Two of these align a rotary table with a milling machine, so 3,000 are needed a year. Each sits in a keyway 12 mm wide and 3 mm deep in the table's back, centred 92 mm either side of the axis, and projects into the machine's 12 mm T-slot. At the middle of each key's place, the keyway's floor has an M4 hole, tapped 9 mm deep. A twisting load of 150 N m on the pair puts about 0.8 kN sideways on each; nothing may rattle, and the key must come off for cleaning.

The key locates on its two sides, so the width is the size that matters: 11.98 mm, for 0.02 mm of play in a 12 mm slot. It is milled from C45 bar and blackened.

It is 7 mm high, which leaves 4 mm standing in the machine's slot. The shallower keyway sees the higher pressure: with 18 mm of flat side, 815 / (3 × 18) = 15 MPa, which is light for both key and keyway. The upright corners are chamfered 1 mm so that it enters easily.

One M4 cap screw holds it. The counterbore is 4.5 mm deep, so the 4 mm head stays below the surface, and 2.5 mm of steel remains under it.

The part in FreeCAD (millimetres):

```python
"""Guide key."""

import FreeCAD as App
import Part
from FreeCAD import Vector

CAP_HOLE = {3: (3.4, 6), 4: (4.5, 8), 6: (6.6, 11), 8: (9, 14), 10: (11, 18)}  # clearance hole, counterbore
SLIP = 0.02
KEY_W = 12
KEY_L = 20
KEY_H = 7
KEY_SEAT = 2.5
KEY_TAP = (4, 9)


def counterbored(d, depth):
    hole = Part.makeCylinder(CAP_HOLE[d][0] / 2, KEY_H, Vector(0, 0, -KEY_H))
    bore = Part.makeCylinder(CAP_HOLE[d][1] / 2, depth, Vector(0, 0, -depth))
    return hole.fuse(bore)


width = KEY_W - SLIP
key = Part.makeBox(KEY_L, width, KEY_H, Vector(-KEY_L / 2, -width / 2, 0))
key = key.makeChamfer(1, [e for e in key.Edges if e.BoundBox.ZLength > KEY_H / 2])
key = key.cut(counterbored(KEY_TAP[0], KEY_H - KEY_SEAT).translated(Vector(0, 0, KEY_H)))

result = key
Part.show(result)
```
